Design the raised cowl at the front of a robot's deck that carries the driving camera.

Datum: the front wall of the arm's pedestal, where it meets the deck. The deck's flat top runs 106 mm ahead of that wall. Two upright cheeks close the cowl's sides, with their inner faces 220 mm apart. Deck, cheeks and pedestal are welded 5052 sheet, 3 to 4 mm thick.

The camera weighs 210 g. Its bracket has a foot 30 mm long and 40 mm wide with two M5 screws 18 mm apart across the robot, and must sit level, on the middle line, 80 mm above the deck. Its 4 mm lead comes up from below, 42 mm to the robot's right of the middle line. The space under the cowl is open to the hull, so rain must not get in at the screws. 40 a year.

The cowl is welded to 5052 neighbours, so it is 5052 too, 3 mm thick, laser-cut 220 mm wide and folded once. From the deck's front edge it rises at about 47°, then runs level for the last 33 mm to the pedestal. That level strip is kept short, which leaves the rest of the length for a slope that sheds water and slides under obstacles. Centred on the strip, the 30 mm bracket foot would end 1.5 mm from the pedestal and tilt on the 3 mm weld bead there. The screw holes therefore lie further forward, where the foot clears the bead by 2 mm. Its front 4.6 mm reach out over the bend's rounding, which falls away beneath them, and the other 25 mm lie flat, so it sits level.

The two screw holes lie 20 mm ahead of the pedestal and 9 mm either side of the middle. They are 6.4 mm, for press-in M5 nuts with closed ends, so water can't follow the threads into the hull. A plain tapped hole in 3 mm would hold under four turns of M5.

A 10 mm hole, 12 mm ahead of the pedestal and 42 mm aside, takes a sealing grommet for the camera's lead. One bend and no loose edges also suit a weld along all sides.

The part in CadQuery (millimetres):

```python
"""Nose. The pedestal's front wall is at x = -312 and the deck's top at z = 365; the front is -x, the robot's right +y."""

from math import atan2, cos, sin, tan
import cadquery as cq

CLINCH_HOLE = {4: 5.4, 5: 6.4, 6: 8.7}
HULL_TOP = 358
SHEET = 3
GASKET_GAP = 4
DECK = HULL_TOP + GASKET_GAP + SHEET
PLINTH_FRONT = -312
NOSE_Y, NOSE_TIP, NOSE_KNEE, NOSE_TOP, NOSE_LEAD = 110, -418, -345, 445, 42
BRACKET_SCREWS = (-9, 9)
NOSE_CAMERA_X = -332  # keeps the bracket's foot off the weld bead at the pedestal


def bent(points, t):
    """Section of a sheet along a middle line that runs up a slope and then level, with sharp corners."""
    (x0, z0), (x1, z1), (x2, z2) = points
    slope = atan2(z1 - z0, x1 - x0)
    across = [(-sin(slope), cos(slope)), (-tan(slope / 2), 1), (0, 1)]
    outer, inner = (
        [(x + s * t / 2 * dx, z + s * t / 2 * dz) for (x, z), (dx, dz) in zip(points, across)]
        for s in (1, -1)
    )
    return outer, inner


NOSE_SLOPE = atan2(NOSE_TOP - DECK - SHEET, NOSE_KNEE - NOSE_TIP)
NOSE_GROMMET = (PLINTH_FRONT - 12, NOSE_LEAD)

h = SHEET / 2
line = [
    (NOSE_TIP + h * sin(NOSE_SLOPE), DECK + h * cos(NOSE_SLOPE)),
    (NOSE_KNEE + h * tan(NOSE_SLOPE / 2), NOSE_TOP - h),
    (PLINTH_FRONT, NOSE_TOP - h),
]
outer, inner = bent(line, SHEET)

nose = cq.Workplane("XZ").polyline(outer + inner[::-1]).close().extrude(NOSE_Y, both=True)

# bent at an inside radius of one thickness
for (x, z), radius in ((inner[1], SHEET), (outer[1], 2 * SHEET)):
    nose = nose.edges(cq.selectors.NearestToPointSelector((x, 0, z))).fillet(radius)

top = cq.Workplane("XY", origin=(0, 0, NOSE_TOP))
nose = (
    nose.copyWorkplane(top)
    .pushPoints([(NOSE_CAMERA_X, y) for y in BRACKET_SCREWS])
    .hole(CLINCH_HOLE[5], SHEET)
    .copyWorkplane(top)
    .pushPoints([NOSE_GROMMET])
    .hole(10, SHEET)  # for the camera lead
)

result = nose
```
